The post joins the foot of a handheld marking machine to its head, and guides the head while its height is set. Datum: the middle of the bottom edge of the guiding face.

The foot is a 5 mm plate under the post. Two M5 countersunk screws come up through it at 22 mm each side and 6 mm in from the guiding face, and reach 11.1 mm into the post. The head's bracket slides on the guiding face over 32 mm, and has a keyway 12 mm wide and 2.3 mm deep on the centreline. With the head right down, the keyway ends 67 mm up, in corners of 3 mm radius. Four M5 screws clamp it, reaching 10.5 mm past the guiding face, at 15 mm each side and 41 and 56 mm up. An air tube crosses overhead, so stay below 72 mm.

Worst load: 200 N down, 97 mm out from the guiding face. Dry, oily workshop. 300 a year.

The load makes 200 × 97 = 19.4 N m at the base. I use a block of 6061-T6, 54 mm wide, 12 mm thick and 63 mm tall. Across a pair of clamp holes 44 mm of width remains, with a section modulus of 44 × 12² / 6 = 1056 mm³. The lever to the block's middle is 103 mm, so the stress is 200 × 103 / 1056 = 20 MPa. Each foot screw sees 19.4 N m / 6 mm / 2 = 1.6 kN, well under an M5's preload; its thread is 13 mm deep.

A tongue 11.9 mm wide and 2 mm high runs the full height. It leaves 0.1 mm of play in the keyway's width and 0.3 mm at its floor, so the broad faces clamp and the tongue only steers.

The post is milled in two set-ups, with both flanks of the tongue cut from one zero. The M5 clamp threads go right through. There are four rows at 15 mm pitch, of which the upper two are used. The 63 mm height leaves 7 mm above the top screws and stays clear of the tube, and 1 mm below the keyway's corners.

The model, in build123d:

```python
"""Post. The origin is the brief's datum; y points up and z out of the guiding face. POST_HOLE_Z counts from the foot's underside."""

import math
from build123d import *

EDGE = 0.3  # broken edge
PITCH = {2: 0.4, 3: 0.5, 4: 0.7, 5: 0.8, 8: 1.25}  # ISO 261 coarse
DRILL_POINT = 0.5 / math.tan(math.radians(59))  # cone of a 118 degree drill, in diameters
RUN_OUT = 3  # pitches drilled beyond a blind thread
FOOT_T = 5
POST_W, POST_T = 54, 12
POST_H = 63  # the air tube passes over it with the head right down
POST_HOLE_X, POST_HOLE_Z, POST_HOLE_PITCH, POST_ROWS = 15, 16, 15, 4
TONGUE_W, TONGUE_H, TONGUE_PLAY = 12, 2, 0.1
FOOT_SCREW_X = 22
FOOT_TAP = 13


def facing(origin, z_dir, x_dir=None):
    """A place whose z axis points along z_dir."""
    return Plane(origin=origin, x_dir=x_dir, z_dir=z_dir).location


POST_HOLES = [(side * POST_HOLE_X, POST_HOLE_Z - FOOT_T + row * POST_HOLE_PITCH) for side in (-1, 1) for row in range(POST_ROWS)]
POST_FOOT_HOLES = [(side * FOOT_SCREW_X, 0, -POST_T / 2) for side in (-1, 1)]


def turned(profile):
    """A solid of revolution about z through (radius, z) points."""
    with BuildPart() as solid:
        with BuildSketch(Plane.XZ):
            Polygon(*profile, align=None)
        revolve(axis=Axis.Z)
    return solid.part


def tapped(d, depth):
    """The room of a blind tapped hole, from z = 0 down."""
    core, floor = d - PITCH[d], depth + RUN_OUT * PITCH[d]
    return turned([(0, 0), (d / 2, 0), (d / 2, -depth), (core / 2, -depth), (core / 2, -floor), (0, -floor - core * DRILL_POINT)])


with BuildPart() as post:
    Box(POST_W, POST_H, POST_T, align=(Align.CENTER, Align.MIN, Align.MAX))
    chamfer(post.edges().group_by(Axis.Z)[0], EDGE)
    Box(TONGUE_W - TONGUE_PLAY, POST_H, TONGUE_H, align=(Align.CENTER, Align.MIN, Align.MIN))
    with Locations(*POST_HOLES):
        Hole(5 / 2)
    with Locations(*[facing(p, (0, -1, 0)) for p in POST_FOOT_HOLES]):
        add(tapped(5, FOOT_TAP), mode=Mode.SUBTRACT)

result = post.part
```
